Two fingers work a small spray pump through this lever. All sizes are in mm from the pivot's axis; "ahead" is away from the hand.

- Pivot: two pins Ø4, 1.7 long, on bosses with faces 9.6 apart. Underneath, each pin is bevelled at 45° from 0.3 off its boss to the tip. The lever is fitted from below and must stay on them.
- A tube Ø8.6 runs level through the pivot's axis. A web under it reaches 6 below where the lever's face straddles it.
- Piston: a round cup Ø3.6, 1.2 deep, on a level axis 17.5 below. At rest the cup's contact centre is 3 ahead; it must travel 7.1 and stray little from its axis.
- Stops: a plate 14.5 ahead at rest; a sole 8 wide, 1.3 behind and 27 to 29 below, at 23°.
- Room: 15 wide under the cover; a collar Ø31.4, centred 27 behind, from 38 below; the piston's cylinder, Ø16.4, from 10 behind; two lugs level with the pivot, which reach back from the plate to 12.5 ahead.
- Load: the piston pushes 64 N in normal use, and the fingers should then need 30 N at most. Hard pull: 35 N.
- Wet hands, household cleaner.
- 5 million a year.

Pressing about 40 mm below the pivot, the fingers gain 40 / 17.5 = 2.3 over the piston. 64 N then needs at most 28 N. The blade therefore runs 59 mm down, with a hollow curve for two fingers.

I mould it in PP as an open channel: 14.4 mm wide, with 2.2 mm walls that thin to about 1.6 mm where the face slopes most, open at the back for the core. At a 35 N pull the bending moment level with the piston is 35 × 22.5 = 790 N mm, and the channel there sees about 5 MPa.

Inside, a finger ends in a 3.5 mm ball that turns in the piston's cup. It starts 3 mm ahead of the pivot, so its arc passes through bottom dead centre and strays only 0.25 mm each way. A cross rib ties it to the cheeks.

The cheeks snap over the pins with 4.2 mm holes, made by side pins in the mould. The cheeks are 10 mm apart inside, but the pins' bevels start 10.2 mm apart, so square top edges would each land on 0.1 mm of flat and could catch. A 0.5 mm chamfer inside each edge, over the pins, opens them to 11 mm, so they meet the bevels and spread. A 9 mm fork clears the tube, and a flat near the top meets the plate.

The model, in FreeCAD:

```python
"""Trigger. The origin is on the pivot's axis, midway between the cheeks; ahead is -X and up is +Z.

BARREL_Z, PLATE_X, PUMP_Z and PIVOT_X are places in the whole spray head; only their differences count here.
"""

import FreeCAD as App
import Part
from FreeCAD import Vector
from math import cos, radians, sin, tan

LAND = 0.6
DRAFT, CORE_DRAFT = 1, 0.6  # of walls and of long cores
PLAY = 0.2
BARREL_Z = 42.5
PLATE_X = -43
PLATE_T = 1.5
PUMP_Z = 25
PIVOT_X = -27
PIN_R = 2
TRIGGER_FACE = [(-60, -29), (-51, -22.5), (-42, -17.5), (-30, -13), (-18, -11), (-13, -11.5), (-7.5, -15), (-1, -12), (6, -7)]
TRIGGER_BACK = [(3, -16.5), (-1, -24), (-9.5, -39.5), (-16.5, -50), (-26, -58.5)]
TRIGGER_W, TRIGGER_WALL, TRIGGER_ROUND, TRIGGER_DRAFT = 14.4, 2.2, 2.8, 1.5
EYE_R, END_LEAN, FORK_W, FORK_DEPTH = 4.2, 5, 9, 6.5
EYE_CHAMFER = 0.5  # inside the cheeks' top edges, which snap over the pins
FINGER_X, FINGER_R = -3, 1.75  # ball that drives the piston; its arc swings evenly about the bore's axis
BLADE_Z, BLADE_RIB_T = -31, 1.3
ARM = BARREL_Z - PUMP_Z
RUN_OUT = 6  # sections past each end of the face, which keep the loft's loose ends clear of the trigger


def taper(length, angle=DRAFT):
    return length * tan(radians(angle))


def on_circle(radius, angle):
    return radius * cos(radians(angle)), radius * sin(radians(angle))


def faired(rows, count):
    """Rows at even steps, on smooth curves that pass through the given ones and never overshoot."""
    rates = [[(v - u) / (b[0] - a[0]) for u, v in zip(a, b)] for a, b in zip(rows, rows[1:])]
    slopes = [rates[0], *([2 * p * q / (p + q) if p * q > 0 else 0 for p, q in zip(a, b)] for a, b in zip(rates, rates[1:])), rates[-1]]
    for i in range(count):
        at = rows[0][0] + (rows[-1][0] - rows[0][0]) * i / (count - 1)
        k = sum(row[0] < at for row in rows[1:-1])
        span = rows[k + 1][0] - rows[k][0]
        t = (at - rows[k][0]) / span
        yield [a + (b - a) * t * t * (3 - 2 * t) + span * t * (1 - t) * (p * (1 - t) - q * t)
               for a, b, p, q in zip(rows[k], rows[k + 1], slopes[k], slopes[k + 1])]


def run_out(end, inner):
    """Rows that go straight on past an end row, nearest first."""
    return [[a + (a - b) * i for a, b in zip(end, inner)] for i in range(1, RUN_OUT + 1)]


def trigger_form(inset=0):
    """The solid that lies an inset inside the trigger's face and cheeks."""
    rows = list(faired(TRIGGER_FACE, 40))
    rows = run_out(rows[0], rows[1])[::-1] + rows + run_out(rows[-1], rows[-2])
    half_w = TRIGGER_W / 2 - inset
    radius = TRIGGER_ROUND - inset
    back_x = 3 * EYE_R
    sections = []
    for z, front in rows:
        x = front + inset + radius
        centre = Vector(x, half_w + taper(x, TRIGGER_DRAFT) - radius / cos(radians(TRIGGER_DRAFT)), z)
        corner = [centre + Vector(*on_circle(radius, angle), 0)
                  for angle in (180, 135 + TRIGGER_DRAFT / 2, 90 + TRIGGER_DRAFT)]
        a, b, c, d = corner + [Vector(back_x, half_w + taper(back_x, TRIGGER_DRAFT), z)]
        e, f, g, h = [Vector(p.x, -p.y, p.z) for p in (a, b, c, d)]
        sections.append(Part.Wire([
            Part.Arc(e, f, g).toShape(),
            Part.LineSegment(g, h).toShape(),
            Part.LineSegment(h, d).toShape(),
            Part.LineSegment(d, c).toShape(),
            Part.Arc(c, b, a).toShape(),
            Part.LineSegment(a, e).toShape(),
        ]))
    return Part.makeLoft(sections, True, False, False, 8)


def trigger_outline(ahead):
    """The trigger's side view, from its back edge forward."""
    eye = [Vector(x, 0, z) for x, z in (on_circle(EYE_R, angle) for angle in (90 - END_LEAN, 45, END_LEAN))]
    back = [Vector(x, 0, z) for x, z in TRIGGER_BACK]
    spline = Part.BSplineCurve()
    spline.interpolate(back)
    front = Part.makePolygon([
        back[-1],
        back[-1] + Vector(-ahead, 0, -taper(ahead, END_LEAN)),
        eye[0] + Vector(-ahead, 0, taper(ahead, END_LEAN)),
        eye[0],
    ])
    return Part.Face(Part.Wire([
        spline.toShape(),
        *front.Edges,
        Part.Arc(*eye).toShape(),
        Part.LineSegment(eye[2], back[0]).toShape(),
    ]))


def rib(x, z, width, height, length, angle=DRAFT):
    """A rib that runs ahead from x, centred on z, and widens all round by its draft."""
    sections = []
    for ahead in (0, length):
        y = width / 2 + taper(ahead, angle)
        up = height / 2 + taper(ahead, angle)
        corners = [(-y, -up), (y, -up), (y, up), (-y, up), (-y, -up)]
        sections.append(Part.makePolygon([Vector(x - ahead, u, z + v) for u, v in corners]))
    return Part.makeLoft(sections, True)


# ball-ended finger that drives the piston
finger_centre = Vector(FINGER_X, 0, -ARM)
tip, middle, tangent = [
    finger_centre + Vector(x, 0, z)
    for x, z in (on_circle(FINGER_R, angle) for angle in (0, (90 - DRAFT) / 2, 90 - DRAFT))
]
run_x, run_z = on_circle(ARM, 180 - DRAFT)
finger_sides = Part.makePolygon([
    tangent,
    tangent + Vector(run_x, 0, run_z),
    finger_centre + Vector(-ARM, 0, 0),
    tip,
])
finger_profile = Part.Wire([Part.Arc(tip, middle, tangent).toShape(), *finger_sides.Edges])
finger = Part.Face(finger_profile).revolve(finger_centre, Vector(1, 0, 0), 360)

# rib that ties the finger to the cheeks
finger_rib = rib(FINGER_X - LAND, -ARM, TRIGGER_W, TRIGGER_WALL, ARM)

# rib behind the blade
blade_rib = rib(0, BLADE_Z - ARM, BLADE_RIB_T, 2 * ARM, 2 * ARM, CORE_DRAFT)

hollow = trigger_form(TRIGGER_WALL).cut(finger).cut(finger_rib).cut(blade_rib)

# fork round the barrel
fork = Part.makeBox(2 * ARM, FORK_W, ARM, Vector(-ARM, -FORK_W / 2, -FORK_DEPTH))

# flat that rests on the front plate
flat = Part.makeBox(ARM, TRIGGER_W, 2 * ARM, Vector(PLATE_X + PLATE_T - PIVOT_X - ARM, -TRIGGER_W / 2, -ARM))

pin = Part.makeCylinder(PIN_R + PLAY / 2, 2 * TRIGGER_W, Vector(0, -TRIGGER_W, 0), Vector(0, 1, 0))

# wedge that chamfers the cheeks' top edges inside, and leans with them, so that they meet the pins' bevels
lead_in_y = TRIGGER_W / 2 - TRIGGER_WALL + EYE_CHAMFER
lead_in_profile = Part.makePolygon([
    Vector(-EYE_R, 0, EYE_R - lead_in_y),
    Vector(-EYE_R, lead_in_y + LAND, EYE_R + LAND),
    Vector(-EYE_R, -lead_in_y - LAND, EYE_R + LAND),
    Vector(-EYE_R, 0, EYE_R - lead_in_y),
])
lead_in = Part.Face(lead_in_profile).extrude(Vector(2 * EYE_R, 0, 0))
lead_in = lead_in.rotated(Vector(0, 0, 0), Vector(0, 1, 0), END_LEAN)

outline = trigger_outline(2 * ARM).translated(Vector(0, -TRIGGER_W, 0)).extrude(Vector(0, 2 * TRIGGER_W, 0))

result = (
    trigger_form()
    .cut(hollow)
    .common(outline)
    .cut(fork)
    .cut(flat)
    .cut(pin)
    .cut(lead_in)
    .removeSplitter()
)
Part.show(result)
```
